In each pole of a breaker, 1250 A has to pass from a moving copper stem into two flexible links. The stem is 28 mm in diameter, with a flat 12.5 mm from its axis on the rear side. Taking that axis as datum, one link arrives from the left and one from the right. Each is 36 mm wide and begins 15 mm out, with two 6.6 mm holes 22 mm out and 9 mm to front and rear. The part travels with the stem through 10,000 hard stops and must not work loose. It has to stay within 50 mm of the axis and be no more than 30 mm high. The yearly need is 4,500.

The joint must carry current and grip at once, so I use a split copper block that closes round the stem. Hot-stamping gives the outline with little waste, and 4,500 a year can carry the die. Both faces are then machined, and the whole is silver-plated to keep the joints' resistance low.

The block is 18 mm high with a 28 mm bore. Less the stem's flat and the 2 mm slit, it touches about 1,300 mm², so 1250 A crosses at roughly 1 A/mm². Wings reaching 30 mm to each side carry four M6 threads under the links' holes.

In front, the slit runs out between two jaws with a 9 mm cross hole for an M8 screw, 28 mm from the axis. The forging's draft leaves the jaws' sides sloping, so they are spot-faced 20 mm wide to seat the screw's washers squarely.

The model, in CadQuery:

```python
"""Stem clamp."""

import cadquery as cq

SIDES = (-1, 1)
FORGE_DRAFT = 6
FORGE_STOCK = 1
BORE_R = 62
STEM_D = 28
CLAMP_H, CLAMP_JAW, CLAMP_SCREW_Y, CLAMP_SPOT = 18, 13, -28, 20
FOIL_XS = (36, 22)
FOIL_SCREWS = [[(i * x, k * 9) for i in SIDES for k in SIDES] for x in FOIL_XS]


def side_on(x):
    """Sketch plane (y, z); it extrudes toward +x."""
    return cq.Workplane("YZ", origin=(x, 0, 0))


def clamp_forging():
    """Hot-stamped, with stock on both faces and under the screw's washers."""
    jaw = CLAMP_JAW + FORGE_STOCK
    side = [(jaw, CLAMP_SCREW_Y - 9), (jaw, -17), (30, -17), (30, 19)]
    corners = side + [(-x, y) for x, y in side[::-1]]
    outline = (
        cq.Sketch()
        .polygon(corners + corners[:1])
        .vertices("<X or >X or <Y or >Y")
        .fillet(3)
        .reset()
        .vertices(cq.selectors.BoxSelector((-jaw - 1, -18, -1), (jaw + 1, -16, 1)))
        .fillet(2)
        .reset()
    )
    return (
        cq.Workplane("XY", origin=(0, 0, CLAMP_H / 2))
        .placeSketch(outline)
        .extrude(CLAMP_H / 2 + FORGE_STOCK, taper=FORGE_DRAFT / 2)
        .mirror("XY", (0, 0, CLAMP_H / 2), union=True)
    )


clamp = (
    clamp_forging()
    .intersect(cq.Workplane("XY").circle(BORE_R).extrude(CLAMP_H))
    .cut(cq.Workplane("XY").circle(STEM_D / 2).extrude(CLAMP_H))
    .cut(cq.Workplane("XY").center(0, -BORE_R / 2).rect(2, BORE_R).extrude(CLAMP_H))
    .cut(cq.Workplane("XY").pushPoints(FOIL_SCREWS[1]).circle(3).extrude(CLAMP_H))
    .cut(side_on(0).center(CLAMP_SCREW_Y, CLAMP_H / 2).circle(4.5).extrude(CLAMP_JAW, both=True))
)
for s in SIDES:
    clamp = clamp.cut(
        side_on(s * CLAMP_JAW)
        .center(CLAMP_SCREW_Y, CLAMP_H / 2)
        .circle(CLAMP_SPOT / 2)
        .extrude(s * CLAMP_JAW)
    )

result = clamp
```
